- Role: spreads 40 l/min of water into one row of tubes of an aluminium heat exchanger core, or collects it.
- Datum: the core's mid-height and the header's own axis.
- Tubes: 30, at 25 pitch, centred on the datum; each 25.4 × 2 with round edges and braze cladding. Their ends stop 6 mm from the axis.
- The next row's header has its axis 42 mm away.
- End plates 1.5 thick lie 386.5 from mid-height at both ends and are bored to suit the header.
- One end runs on to 441 from mid-height, into a fitting bored to suit. The other end is closed by a plug 7 deep, which must stay beyond the end plate's inner face.
- Pressure: 5 bar, tested at 7.5 bar. Treated water.
- The core is brazed in a furnace.
- Two per unit, 1000 a year.

Round pipe is the natural shape for pressure, and the tubes set its size. I choose 35 × 1.5. Its bore radius is 16, so at the tubes' edges, 12.7 off the axis, the bore begins 9.7 from the axis. Tube ends at 6 therefore reach 3.7 mm inside. In 30 × 1.5 pipe the same edges would stop 1.4 mm short of the bore. Toward the next header 7 mm stay free.

The material is aluminium 3003, which brazes well to the clad tubes. The pipe is sawn to 835.5 and the slots are routed through one side, 25.5 × 2.1, so 0.05 mm of gap all round draws in the filler. The finished coil is passivated black.

Brazing leaves the metal soft, at roughly 40 MPa yield. At 7.5 bar the hoop stress is 0.75 × 32 ÷ 3 = 8 MPa, or about 9 MPa allowing for the slots.

CAD program (CadQuery, mm):

```python
"""Short header."""

import cadquery as cq

TUBES = 30
TUBE_PITCH = 25
TUBE_W = 25.4
TUBE_T = 2
FIN_H = TUBE_PITCH - TUBE_T
CORE_DZ, CORE_HALF = 484, (TUBES * TUBE_PITCH + FIN_H) / 2
HEADER_D = 35
HEADER_WALL = 1.5
HEADER_END = CORE_HALF + 8
BRAZE_GAP = 0.05
PIPE_DZ = 25
TEE_RUN = 18


def tube(d, wall, length):
    return cq.Workplane("XY").circle(d / 2).circle(d / 2 - wall).extrude(length)


def tube_slot(width, height):
    """Its flat sides are parted in the middle."""
    r = height / 2
    c = width / 2 - r
    return (
        cq.Workplane("YZ")
        .moveTo(0, -r)
        .lineTo(c, -r)
        .threePointArc((c + r, 0), (c, r))
        .lineTo(0, r)
        .lineTo(-c, r)
        .threePointArc((-c - r, 0), (-c, -r))
        .close()
        .extrude(HEADER_D, clean=False)
    )


TUBE_ZS = [(k - (TUBES - 1) / 2) * TUBE_PITCH for k in range(TUBES)]


def make_header(start, end):
    stations = [start, *TUBE_ZS, end]  # its faces run from slot to slot
    header = tube(HEADER_D, HEADER_WALL, stations[1] - start).translate((0, 0, start))
    for z0, z1 in zip(stations[1:], stations[2:]):
        header = header.union(tube(HEADER_D, HEADER_WALL, z1 - z0).translate((0, 0, z0)), clean=False)
    slot = tube_slot(TUBE_W + 2 * BRAZE_GAP, TUBE_T + 2 * BRAZE_GAP)
    for z in TUBE_ZS:
        header = header.cut(slot.translate((0, 0, z)), clean=False)
    return header


result = make_header(TEE_RUN + PIPE_DZ - CORE_DZ, HEADER_END)
```
